- The body of a mulching rotor, which carries 16 swinging hammers and turns at 2,500 rpm.
- Datum: the rotor's axis, at mid-length.
- Hammers hang between welded lugs, on pivots 105 mm from the axis. Their eyes reach 23 mm inward from there.
- Welded end discs with shaft stubs sit inside the part, 580 to 605 mm from the middle. They are cut to suit its bore.
- Bearings are centred 648 mm from the middle. Their fixed housings, 105 mm across, reach inward to 627 mm.
- The rotor housing's side walls are 665 mm from the middle.
- Loads: 135 N m of torque. Each hammer pulls outward with about 10 kN, and one may break off.
- Grass and wire try to wind round the ends.
- Needed each year: 250.

Stiffness and balance matter more than torque here. I choose drawn precision tube in S355, 140 mm outside with an 8 mm wall, because its even wall starts the rotor nearly balanced. It is sawn to length, and all other features are welded on.

The diameter leaves 12 mm under the hammer eyes. If one hammer breaks off at mid-length, the 10 kN imbalance bends the tube with 3.2 kN m over 103,600 mm³, or 31 MPa. As a plain beam loaded with about 63 kg, its first bending speed is near 9,900 rpm, far above 2,500. Stubs and bearings lower that somewhat.

The length is 1,320 mm, which stops 5 mm short of each side wall. The tube's ends thus reach over the bearing housings, with 9.5 mm all round, and keep grass from winding directly onto the shaft.

The part in build123d (millimetres):

```python
"""Rotor tube."""

from build123d import *

SIDES = (-1, 1)
UP = Vector(0, 0, 1)
ROTOR_D = 140
ROTOR_WALL = 8
ROTOR_HALF = 660


def bores(d, starts, way, depth):
    add([Solid.make_cylinder(d / 2, depth, Plane(at, z_dir=way)) for at in starts], mode=Mode.SUBTRACT)


d = ROTOR_D
length = 2 * ROTOR_HALF
wall = ROTOR_WALL
tap = 0
depth = 0

with BuildPart() as stock:
    with BuildSketch():
        Circle(d / 2)
        if wall:
            Circle(d / 2 - wall, mode=Mode.SUBTRACT)
    extrude(amount=length / 2, both=True)
    for s in SIDES if tap else ():
        bores(tap, [(0, 0, s * length / 2)], UP * -s, depth)

result = stock.part
```
